Two artificial eyes must look the same way, moved by one small servo between and behind them.

- The eyes turn on upright axes 64 mm apart. Each has a pin 16 mm behind its axis.
- The servo's pin, on a crank also 16 mm long, lies midway between the eyes' pins and 24 mm further back. All three swing 35° each way, in step.
- Each pin carries a brass bush, 3.95 mm in diameter and 1.7 mm long under a 6 mm flange. This part runs on the bushes.
- The servo's stall force at its pin is 11 N.
- Small errors in the three pins' positions must not make the linkage bind.
- No lubrication, indoors, 300 a year.

The three equal cranks form a parallelogram, so a rigid bar over their pins keeps the eyes parallel. It is a flat V: two arms, 4 mm wide, run from the eyes' pins back to the servo's.

Three round holes would over-constrain it, and any error in pitch would jam it. So only the eyes' pins get 4 mm reamed holes. The servo's pin works in a slot 4.1 mm wide and 5.7 mm long, set fore and aft. It still drives sideways without much play.

The sheet is 1.5 mm thick, which leaves 0.2 mm of float under the bushes' flanges. The two round holes keep 1.5 mm of metal about them. If one eye jams straight ahead, an arm sees about 0.13 N m at the servo's pin, or 33 MPa on its 4 × 1.5 mm section. At 35° the sideways force rises to 13.4 N and the free eye's crank pulls aslant, which makes it 0.25 N m, or 62 MPa. Stainless 304 yields at about 200 MPa. Stainless 304 runs well on brass without oil, and a laser cuts the outline in one pass.

CAD program (CadQuery, mm):

```python
"""Tie bar. It keeps both eyes parallel. The servo's pin works in a slot, so that the three pins can't bind."""

import math

import cadquery as cq

EYE_X = 32
BUSH = {3: (5, 3.1, 3), 2: (4, 2.3, 1.5)}  # by screw: the bush's diameter and bore, and the thickness of the link that runs on it
PAN_SERVO_Y = 24  # from the eyes' pins back to the servo's pin
TIE_PINS, TIE_SLOT = [(-EYE_X, 0), (0, PAN_SERVO_Y), (EYE_X, 0)], 1.6

d, _, thickness = BUSH[2]
slot_width = d + 0.1
boss_width = slot_width + 2 * thickness

bar = (
    cq.Workplane("XY")
    .center(*TIE_PINS[1])
    .slot2D(TIE_SLOT + boss_width, boss_width, 90)
    .extrude(thickness)
)
for end in TIE_PINS[::2]:
    arm = (
        cq.Workplane("XY")
        .center(end[0] / 2, PAN_SERVO_Y / 2)
        .slot2D(math.hypot(EYE_X, PAN_SERVO_Y) + 4, 4, math.degrees(math.atan2(PAN_SERVO_Y, -end[0])))
        .extrude(thickness)
    )
    eye = cq.Workplane("XY").center(*end).circle(d / 2 + thickness).extrude(thickness)
    bar = bar.union(arm).union(eye)

bores = cq.Workplane("XY").pushPoints(TIE_PINS[::2]).circle(d / 2).extrude(thickness)
slot = (
    cq.Workplane("XY")
    .center(*TIE_PINS[1])
    .slot2D(TIE_SLOT + slot_width, slot_width, 90)
    .extrude(thickness)
)

result = bar.cut(bores).cut(slot)
```
